This is the palm of a two-finger robot gripper. Datum: top of the tool collar, z toward the fingers, which open along x.

- **Collar:** 65 mm bore, clamped over its top 14 mm; one M4 key screw from −y at z = −7.
- **Servo:** 28.5 × 34 × 46.5 mm (x, y, z), output at x = 12, z = 72, front face at y = −15.5, top at z = 83.25. Two M2.5 screws from above, at x = 4 and 20, y = −32.5. Peak 4.1 N m.
- **Finger plate:** inner face at y = 6.3, two M4 screws at x = ±20, z = 48. Its pressed pins end in this part: 4 mm at (−12, 72), to y = −19.7; 3 mm at (±28, 68), to y = −13.7. Links load the 3 mm pins with up to 90 N.
- **Fingers:** need y = −12.5 to 6.3 free above z = 54, except close round the 3 mm pins. Behind that, at (±12, 72), their gears' 20 mm hubs reach y = −13.5, where the one at x = 12 meets the servo's 20.5 mm horn.
- **Camera bracket:** 68 × 38 mm foot centred at y = 26, z = 24, facing +y and tilted 28° up; M3 at x = ±28.
- **Rear cover:** at y = −50, M3 at (−26, 78) and (±26, 28).

100 a year.

Everything meets here at odd angles, so I print the body in one piece: PA12, laser sintered and dyed. At 100 a year no mould pays.

A 64.8 mm neck fits the collar and flares into a block 68 mm wide. The servo drops into a pocket from behind, with 0.3 mm a side, and hangs from 3.75 mm of wall above it. The neck is hollow and a second pocket lightens the side away from the servo.

The pins need the most care. Printed seats may stray by 0.2 mm, and three of them must meet pins fixed in a metal plate. I therefore drill the seats after printing, in one jig: 4.2 and 3.2 mm, 0.2 mm over the pins. Two raised pads bring the 3 mm seats forward to y = −6.3, close to the links. A pin then bears on about 3 × 7.4 mm, so even the full 90 N presses with only about 4 MPa.

Heat-set inserts take the plate, key, cover and camera screws.

The model, in build123d:

```python
"""Gripper body."""

import math
from build123d import *

CLEAR = {2: 2.4, 2.5: 2.9, 3: 3.4, 4: 4.5, 5: 5.5, 6: 6.6, 8: 9}
INSERT_L = {3: 6, 4: 8}  # heat-set inserts in the printed pieces
NECK_D, NECK_DEEP = 65, 14  # the gripper's spigot
GRIP_W = 68
GRIP_SHELF = 54
GRIP_TOP = 87
GRIP_BACK = -50
SLOT_BACK, SLOT_FRONT, PLATE_T = -12.5, 6.3, 4
GEAR_MODULE = 1
GEAR_TEETH = 24
GEAR_HUB = 1.5
PIVOT_X, PIVOT_Z = GEAR_MODULE * GEAR_TEETH / 2, 72
LINK_SHIFT = (16, -4)  # from each finger pivot to the outer link's
MAIN_PIN = 4
LINK_PIN = 3
PRINTED_PLAY = 0.2
LINK_PIN_DEEP = 8
SERVO_W, SERVO_L, SERVO_H, SERVO_NOSE, SERVO_FACE = 28.5, 46.5, 34, 11.25, -15.5
CAMERA_LEAN = 28
CAMERA_FOOT = (26, 24)
CRADLE_SCREW = 28
CRADLE_FOOT = 38


def sin(degrees):
    return math.sin(math.radians(degrees))


def cos(degrees):
    return math.cos(math.radians(degrees))


def broken(corners):
    """An outline whose corners (u, v, size) are chamfered."""
    points = []
    for k, corner in enumerate(corners):
        if len(corner) == 2:
            points.append(corner)
            continue
        for other in (corners[k - 1], corners[(k + 1) % len(corners)]):
            share = corner[2] / math.dist(corner[:2], other[:2])
            points.append((corner[0] + (other[0] - corner[0]) * share, corner[1] + (other[1] - corner[1]) * share))
    return points


def outline(corners, plane=Plane.XY, radius=0):
    with BuildSketch(plane) as sketch:
        with BuildLine():
            Polyline(*broken(corners), close=True)
        make_face()
        if radius:
            fillet(sketch.vertices(), radius)
    return sketch.sketch


def turned(corners):
    """The solid of a half section (radius, z)."""
    with BuildPart() as part:
        revolve(outline(corners, Plane.XZ), Axis.Z)
    return part.part


def drill(places, diameter, depth, sink=0):
    """Holes down the -z of each place, in the part being built."""
    r = diameter / 2
    mouth = [(r, r - sink / 2), (sink / 2, 0), (sink / 2, 1), (0, 1)] if sink else [(r, 1), (0, 1)]
    with Locations(*places):
        add(turned([(0, -depth), (r, -depth), *mouth]), mode=Mode.SUBTRACT)


def on_top(points, z):
    return [Pos(x, y, z) for x, y in points]


def around(radius, z, angles):
    return [Rot(0, 0, a) * Pos(radius, 0, z) * Rot(0, 90, 0) for a in angles]


KEY_ANGLES = [270]  # one screw keys the gripper in its collar


def insert_holes(inserts):
    for size, places in inserts.items():
        drill(places, size + 1, INSERT_L[size] + 2)


def across(x, z, y=0):
    """A place in the gripper whose z points toward the camera's side."""
    return Pos(x, y, z) * Rot(-90, 0, 0)


def from_behind(x, z, y):
    return Pos(x, y, z) * Rot(90, 0, 0)


CAMERA_PLANE = Plane((0, *CAMERA_FOOT), (1, 0, 0), (0, cos(CAMERA_LEAN), sin(CAMERA_LEAN)))
LINK_X, LINK_Z = PIVOT_X + LINK_SHIFT[0], PIVOT_Z + LINK_SHIFT[1]
PLATE_SCREWS = [(x, GRIP_SHELF - 6) for x in (-20, 20)]
COVER_SCREWS = [(-26, 78), (-26, 28), (26, 28)]
SERVO_SCREWS = [(PIVOT_X + x, SERVO_FACE - SERVO_H / 2) for x in (-8, 8)]
PIN_FLOOR = SLOT_FRONT + PLATE_T - 31
PIN_SEATS = [([across(-PIVOT_X, PIVOT_Z, SLOT_BACK)], MAIN_PIN + PRINTED_PLAY, SLOT_BACK - PIN_FLOOR),
             ([across(x, LINK_Z, -SLOT_FRONT) for x in (-LINK_X, LINK_X)], LINK_PIN + PRINTED_PLAY, LINK_PIN_DEEP)]
COVER_LOW = 18
GRIP_INSERTS = {4: [across(x, z, SLOT_FRONT) for x, z in PLATE_SCREWS] + around(NECK_D / 2 - 0.4, -NECK_DEEP / 2, KEY_ANGLES),
                3: [from_behind(x, z, GRIP_BACK) for x, z in COVER_SCREWS] + [CAMERA_PLANE.location * Pos(x, 0, 0) for x in (-CRADLE_SCREW, CRADLE_SCREW)]}

pad = [(CAMERA_FOOT[0] + s * sin(CAMERA_LEAN), CAMERA_FOOT[1] - s * cos(CAMERA_LEAN)) for s in (CRADLE_FOOT / 2, -CRADLE_FOOT / 2)]
side = [(-30, 0), (30, 0), *pad, (SLOT_FRONT, pad[1][1]), (SLOT_FRONT, GRIP_SHELF), (SLOT_BACK, GRIP_SHELF), (SLOT_BACK, GRIP_TOP), (GRIP_BACK, GRIP_TOP), (GRIP_BACK, COVER_LOW)]
with BuildPart() as body:
    extrude(outline(side, Plane.YZ), GRIP_W / 2, both=True)
    fillet(body.edges().filter_by(Axis.X, reverse=True).filter_by(lambda e: e.center().Y > SLOT_FRONT + 1), 3.5)
    revolve(outline([(0, 0), (NECK_D / 2 + 1, 0), (NECK_D / 2 + 1, 2), (GRIP_W, COVER_LOW + 6), (GRIP_W, GRIP_TOP), (0, GRIP_TOP)], Plane.XZ), Axis.Z, mode=Mode.INTERSECT)  # flares from the round neck
    with BuildSketch(Plane.XZ):
        with Locations((0, GRIP_TOP / 2)):
            RectangleRounded(GRIP_W, GRIP_TOP, 10)
    extrude(amount=GRIP_W, both=True, mode=Mode.INTERSECT)
    revolve(outline([(0, -NECK_DEEP), (NECK_D / 2 - 0.1, -NECK_DEEP, 1), (NECK_D / 2 - 0.1, 0), (NECK_D / 2 + 2.5, 0), (NECK_D / 2 + 2.5, 5, 2), (0, 5)], Plane.XZ), Axis.Z)
    add(turned([(0, -NECK_DEEP), (20, -NECK_DEEP), (20, 12), (6, 34), (0, 34)]), mode=Mode.SUBTRACT)
    with BuildSketch(Plane.XZ.offset(-SLOT_BACK)):  # seats of the outer links
        with Locations((-LINK_X - 1, LINK_Z - 2), (LINK_X + 1, LINK_Z - 2)):
            RectangleRounded(8, 10, 3)
    extrude(amount=SLOT_BACK + SLOT_FRONT)
    with Locations((PIVOT_X, SERVO_FACE, PIVOT_Z + SERVO_NOSE)):  # pocket for the servo
        Box(SERVO_W + 0.6, 40, SERVO_L + 0.4, align=(Align.CENTER, Align.MAX, Align.MAX), mode=Mode.SUBTRACT)
    with Locations((-17, PIN_FLOOR - 4, 53)):
        Box(24, 40, 38, align=(Align.CENTER, Align.MAX, Align.CENTER), mode=Mode.SUBTRACT)
    drill([across(PIVOT_X, PIVOT_Z, SLOT_BACK)], 22, 4)
    drill([across(-PIVOT_X, PIVOT_Z, SLOT_BACK)], 22, GEAR_HUB - 0.2)
    for seats in PIN_SEATS:
        drill(*seats)
    drill(on_top(SERVO_SCREWS, GRIP_TOP), CLEAR[2.5], 5)
    insert_holes(GRIP_INSERTS)

result = body.part
```
